Two of these spindles carry the front propellers of each drone, so we need 200,000 a year. All heights are from the underside of the lower bush.

The shaft runs in two oil-filled bronze bushes of 1.5 mm bore, at 0 to 2 mm and 7 to 9 mm. Between them a plastic gear hub, bored 1.41 mm, is pressed on from 2.1 to 6.8 mm. Above, a plastic propeller bored 1.275 mm and 5 mm deep starts at 11.6 mm. The user pulls it off and pushes on a new one.

On assembly the shaft goes up through the upper bush with its gear already on. It must not stick out below the lower bush. It turns at up to 16,300 rpm with 2.4 mN m, and lifts 0.36 N. Damp pockets must not rust it.

Torque hardly matters here: 2.4 mN m makes about 6 MPa in a 1.3 mm pin. Fits and straightness decide, so the shaft is stainless wire, cut and reduced at one end in a cold header, which suits this number and wastes almost nothing.

The main length is 1.46 mm across. That leaves 0.04 mm of play in the bushes and a 0.05 mm press in the gear, with no separate seat.

The propeller's end is reduced to 1.3 mm over 5.2 mm, a 0.025 mm press that a hand should undo, and knurled to 1.4 mm over the ridges. Being smaller, it also passes the upper bush without scraping it. A short cone joins the two diameters.

The shaft is 16.5 mm long. It starts 0.1 mm above the lower bush's underside, and its top stops on the floor of the propeller's bore, which sets the propeller's height. Both ends have 0.3 mm bevels to lead them in.

The model, in CadQuery:

```python
"""Front rotor shaft. z = 0 is its foot, 0.1 mm above the brief's datum. The knurl's ridges are not drawn."""

import cadquery as cq

ARM_Z = 8.2  # the motor's axis; this and PROP_Z count from 4.2 mm below the brief's datum
CHIN = (6.4, 4.0, 3.9)  # the arm's lower half round the shaft: half width, depth from the motor's axis to the lower bush's underside, shoulder radius
SHAFT_D, SHAFT_Z, SHAFT_CHAMFER = 1.46, 0.1 - CHIN[1], 0.3
SHAFT_END_D = 1.3  # the propeller's seat: with its knurl, 1.4 over the ridges, it passes the bush
PROP_Z = {1: 15.8, -1: 14.6}  # the front pair rides higher, so that folded blades overlap
HUB_BORE_L = 5.0
SHAFT_L = {end: z + HUB_BORE_L - ARM_Z - SHAFT_Z for end, z in PROP_Z.items()}


def shaft_profile(length):
    """Radius and height, from the foot up: the journals and the crown's seat, a cone, and the propeller's seat."""
    r, end, c, step = SHAFT_D / 2, SHAFT_END_D / 2, SHAFT_CHAMFER, length - HUB_BORE_L - 0.2
    return [(0, 0), (r - c, 0), (r, c), (r, step - c), (end, step), (end, length - c), (end - c, length), (0, length)]


length = SHAFT_L[1]

shaft = cq.Workplane("XZ").polyline(shaft_profile(length)).close().revolve(360, (0, 0), (0, 1))

result = shaft
```
